Please draw the outer segment of a prosthetic ring finger. The origin is the middle joint's axis, X toward the tip, Y toward the gripping side. The finger ends at X 44.

A metal joint cap, 10.2 mm wide, carries the segment. It is round at the joint, radius 7.5, and has a tang from Y -4.6 to 1.6 that ends at X 24, with an M2 cross thread at X 16, open to the gripping side. The inner segment's nose, 14 mm wide and 6 mm in radius, turns round the same axis by up to 106° toward the gripping side. Behind the nose, the inner segment's own gripping side carries a cover and a pad: the cover starts 8.5 mm from the axis and stands 7.9 mm high above it, with its top edge there rounded to a radius of 1.2 mm; the pad starts at 11.5 mm and stands 9 mm high.

A rubber pad is glued on. Its seat is flat at Y 5 from X 27 to 39, then falls at 45° round the tip; its heel leans back.

Neighbouring fingers are 18.5 mm away, centre to centre. Loads are 32 N on the pad and 44 N sideways at the tip. Sweat and dust reach everything. 200 a year.

The segment is a shell round a metal tang, with a seat for the pad. Sintered nylon suits it: light at the finger's end, tough in a knock, and free of moulds at 200 a year. It is dyed black.

Outside it is 15.4 mm wide, which leaves 3 mm to the next finger. The pocket has 0.2 mm to each side of the tang for the printer's tolerance. Toward the gripping side it has none: one M2x8 screw at X 16 draws the tang against that face, so the tip doesn't rattle. The head bears on 3 mm of nylon, and 5 mm of thread lie in the tang.

A sideways load of 44 N acts 29 mm beyond the tang's middle. That 1.3 N m presses on the pocket's side walls with only a few MPa.

Behind about X 11 the gripping side is cut away on a slope, so the inner segment's gripping side has room when the finger folds. At 106° its cover stays 0.5 mm clear. The pad's seat follows the given flat and slope, so the rubber wraps the tip.

The part in build123d (millimetres):

```python
"""Ring fingertip."""

import cmath
import functools
import math
from bisect import bisect
from itertools import accumulate
from build123d import *

BOSS_HOLE_D = 2.5
WELL_D = 4.4
FINGERS = {"index": (90.5, 28, 3, 71, 52), "middle": (92.5, 9.5, 0, 69, 52), "ring": (92, -9, -2, 65, 44), "little": (83, -28, -2, 71, 40)}
TONGUE_WIDE = 10.2
CAP_R = 7.5
TANG_Y = (-4.6, 1.6)
TANG_END = 24
TANG_SCREW_X = 16
TIP_PAD_LONG, TIP_PAD_Y, TIP_PAD_SLOPE, TIP_PAD_WRAP = 17, 5, 0.6, 5  # over its last millimetres the pad wraps the finger's end
TIP_ROWS = [(-20, 0, 7.3, 7.6, 2.8), (-12, 1, 7.1, 7.5, 2.6), (-6, 2.1, 6.4, 7.1, 2.4), (-2.5, 2.7, 4.9, 5.6, 2.3), (-0.6, 3, 2.7, 3.2, 2.1), (0, 3, 0.9, 1.1, 2)]
PRINT_GAP = 0.2  # at each side of a printed pocket


def xy(point):
    return point.real, point.imag


def facing(at, way):
    """A place at a point, with Z along a direction."""
    return Plane(at, z_dir=way).location


def belt(*wheels):
    """The face inside a belt that runs anticlockwise round wheels (x, y, r); it passes inside a wheel whose r is negative."""
    wheels = [(complex(x, y), r) for x, y, r in wheels]
    ahead = wheels[1:] + wheels[:1]
    normals = [cmath.rect(1, cmath.phase(b - a) - math.acos((ra - rb) / abs(b - a))) for (a, ra), (b, rb) in zip(wheels, ahead)]
    edges = []
    for (a, ra), (b, rb), before, after in zip(wheels, ahead, normals[-1:] + normals, normals):
        if ra:
            turn = math.copysign((cmath.phase(after / before) * math.copysign(1, ra)) % math.tau, ra)
            edges.append(Edge.make_three_point_arc(*(xy(a + ra * n) for n in (before, before * cmath.rect(1, turn / 2), after))))
        edges.append(Edge.make_line(xy(a + ra * after), xy(b + rb * after)))
    return Face(Wire(edges))


def outline(*corners):
    """The face inside corners (x, y) or (x, y, radius)."""
    points = [complex(*c[:2]) for c in corners]
    if sum((a.conjugate() * b).imag for a, b in zip(points, points[1:] + points)) < 0:
        return outline(*corners[::-1])
    wheels = []
    for before, here, after, corner in zip(points[-1:] + points, points, points[1:] + points, corners):
        turn = cmath.phase((after - here) / (here - before))
        r = math.copysign(corner[2], turn) if len(corner) > 2 else 0
        wheels.append((*xy(here + cmath.rect(r / math.cos(turn / 2), cmath.phase(here - before) + turn / 2 + math.pi / 2)), r))
    return belt(*wheels)


def prism(face, start, end, plane=Plane.XY):
    return Solid.extrude(plane.offset(start) * face, plane.z_dir * (end - start))


def centred(size):
    return -size / 2, size / 2


def rod(place, d, start, end):
    return Solid.make_cylinder(d / 2, end - start, Plane(place).offset(start))


def cut(*tools):
    add(list(tools), mode=Mode.SUBTRACT)


def oval(a, b, n=2.0):
    """A closed outline, a to each side along X and b along Y. n: 2 is an ellipse, 6 nearly square. b and n may be (above, below)."""
    edges = []
    for side, high, power in zip((1, -1), *(v if isinstance(v, tuple) else (v, v) for v in (b, n))):
        turns = [k * math.pi / 400 for k in range(401)]
        fine = [Vector(a * math.copysign(abs(math.cos(t)) ** (2 / power), math.cos(t)), high * round(math.sin(t), 9) ** (2 / power)) * side for t in turns]
        run = [0, *accumulate((q - p).length for p, q in zip(fine, fine[1:]))]
        spots = [(bisect(run, s := run[-1] * k / 12) - 1, s) for k in range(1, 12)]
        points = [fine[0], *(fine[i] + (fine[i + 1] - fine[i]) * ((s - run[i]) / (run[i + 1] - run[i])) for i, s in spots), fine[-1]]
        edges.append(Edge.make_spline(points, [Vector(0, way * side * run[-1] / 12) for way in (1, -1)], parameters=list(range(13)), scale=False))
    return Wire(edges)


def even(rows, count):
    """Rows at even steps, on curves that pass through the given ones and never overshoot them."""
    steps = [math.dist(a, b) for a, b in zip(rows, rows[1:])]
    rates = [[(v - u) / h for u, v in zip(a, b)] for a, b, h in zip(rows, rows[1:], steps)]
    slopes = [rates[0], *([2 * p * q / (p + q) if p * q > 0 else 0 for p, q in zip(a, b)] for a, b in zip(rates, rates[1:])), rates[-1]]
    out = []
    for i in range(count):
        s, k = i * sum(steps) / (count - 1), 0
        while k < len(steps) - 1 and s > steps[k]:
            s, k = s - steps[k], k + 1
        t, h = s / steps[k], steps[k]
        out.append([(1 + 2 * t) * (1 - t) ** 2 * a + t * (1 - t) ** 2 * h * p + t * t * (3 - 2 * t) * b + t * t * (t - 1) * h * q for a, b, p, q in zip(rows[k], rows[k + 1], slopes[k], slopes[k + 1])])
    return out


def across(x, y=0.0, z=0.0, lean=0.0):
    """A section's place across X: its X along Z, its Y along -Y."""
    return Pos(x, y, z) * Rot(0, 0, lean) * Plane(origin=(0, 0, 0), x_dir=(0, 0, 1), z_dir=(1, 0, 0)).location


@functools.cache
def outer_body(long):
    rows = [(0, -0.1, 7.7, 7.7, 3.4), (12, -0.2, 7.6, 7.7, 3.1), *((long + x, *rest) for x, *rest in TIP_ROWS)]
    return Solid.make_loft([across(x, y) * oval(wide, thick, n) for x, y, thick, wide, n in even(rows, 26)])


CAP_STEP_X = 1.5


def cap_outline(out=0.0):
    low, high = TANG_Y
    return belt((0, 0, CAP_R + out), (CAP_STEP_X + out, -CAP_R - out, 0), (CAP_STEP_X + 2.1, low - 2.1, out - 2.1), (TANG_END - 1, low + 1, 1 + out), (TANG_END - 1, high - 1, 1 + out), (11.5, high + 3, out - 3))


def tip_pad_room(long=0.0, reach=5):
    heel, toe = long - TIP_PAD_LONG, long - TIP_PAD_WRAP
    return prism(outline((heel - reach * TIP_PAD_SLOPE, TIP_PAD_Y + reach), (heel, TIP_PAD_Y), (toe, TIP_PAD_Y, 3), (long + reach, TIP_PAD_Y - TIP_PAD_WRAP - reach), (long + reach, TIP_PAD_Y + reach)), -2 * reach, 2 * reach)


TIP_SCREW = facing((TANG_SCREW_X, 4.6, 0), (0, 1, 0))
long = FINGERS["ring"][4]

with BuildPart() as segment:
    add(outer_body(long))
    # room for the first segment's nose and, when folded, for its palm side
    cut(prism(outline((CAP_STEP_X + PRINT_GAP, -10), (CAP_STEP_X + PRINT_GAP, -6.3), (5.6, -5.1, 6), (12, 10), (-5, 10), (-5, -10)), -10, 10))
    # the screw draws the tang against the pocket's palm side
    cut(prism(Pos(0, -PRINT_GAP) * cap_outline(PRINT_GAP), *centred(TONGUE_WIDE + 2 * PRINT_GAP)))
    cut(tip_pad_room(long))
    cut(rod(TIP_SCREW, BOSS_HOLE_D, -4, 0), rod(TIP_SCREW, WELL_D, 0, 5))

result = segment.part
```
